- Stops a square tube from crushing where an M8 bolt passes through it.
- Tube: 40 x 40 mm outside, 2 mm wall. The datum is the outside of its lower wall, which has a 9 mm bolt hole.
- The upper wall may be opened up to 20 mm across to let the piece in from above. The bolt's head, or a part bolted on top, bears at 40 mm.
- Clamping force: up to 16 kN in steel tubes and half that in aluminium ones.
- It stays in place for the life of the machine, indoors.
- 480 a year.

Dropped in through the upper wall, the piece can stand on the inside of the lower wall and end flush with the top. That makes it 40 - 2 = 38 mm long, and the bolt's force then goes straight through it and not into the tube's sides.

It is S235 precision tube, 16 mm outside and 9 mm inside, which clears the M8 bolt. The ring's area is 137 mm², so 16 kN gives 116 MPa, half of yield. Where the bolt's head bears directly on it, the head's washer face, 11.6 mm across, leaves only 42 mm² of contact and about 380 MPa. The rim beds in there, so those bolts are checked for tightness after the first runs. The 16 mm outside also leaves most of the tube's 40 mm upper wall uncut.

Length is the only size that matters, so each piece is faced and parted off in one lathe set-up. Tumbling removes the burrs, and zinc plating protects the piece inside the tube.

The model, in OpenSCAD:

```openscad
// Tube spacer. It stands on z = 0, the inside of the tube's lower wall, 2 mm above the brief's datum.

$fn = 96;

THIN = 2;
CROSS = 40;
TUBE_SPACER = [16, 9, CROSS - THIN];
eps = 0.01;

module sleeve(outer, inner, length) {
    difference() {
        cylinder(d = outer, h = length);
        translate([0, 0, -eps])
            cylinder(d = inner, h = length + 2 * eps);
    }
}

sleeve(TUBE_SPACER[0], TUBE_SPACER[1], TUBE_SPACER[2]);
```
